- Fixed stub on which the free end of a scrubbing roller turns. It sits on a removable end plate and must find the bearing when the plate is put on by hand.
- Datum: the plate's inner face. Plate 3 thick, with a 4.5 hole on the roller's axis.
- Bearing: bore 8, 7 wide, starting 2 from the datum; inner ring 12.5 outside.
- The roller's bore behind the bearing is 18; a cross pin blocks it from 19.5.
- Load about 35 N across, at 1,000 rpm.
- Wet with detergent; the plate comes off weekly.
- 2,000 a year.

A small round part that is wet all day and handled often: turned from stainless 303 bar.

The collar is 11 mm across and 2 thick. It sets the bearing's distance from the plate, and as it is smaller than the inner ring it doesn't rub the seal. It also gives the pin a flat foot to stand square on the plate.

The journal is 7.98 mm, so the bearing slides on and off by hand. It runs to 13 mm, 4 past the bearing, and then tapers to 6 mm over the last millimetre. The pin so enters the bearing well before the plate closes. At 14 mm overall it stays 5.5 clear of the cross pin.

An M4 thread goes right through, and a screw from outside holds the pin to the plate. The load acts 5.5 mm from the plate: 35 × 5.5 = 190 N mm, which the clamped collar takes easily.

The model, in CadQuery:

```python
"""Roller pin."""

import cadquery as cq


def turned(profile):
    """Revolves (diameter, z) points about z."""
    return (
        cq.Workplane("XZ")
        .polyline([(d / 2, z) for d, z in profile])
        .close()
        .revolve(360, (0, 0), (0, 1))
    )


PIN_PROFILE = [(11, 0), (11, 2), (7.98, 2), (7.98, 13), (6, 14)]

pin = (
    turned([(0, 0), *PIN_PROFILE, (0, 14)])
    .faces(">Z")
    .workplane(origin=(0, 0, 14))
    .hole(4)
)

result = pin
```
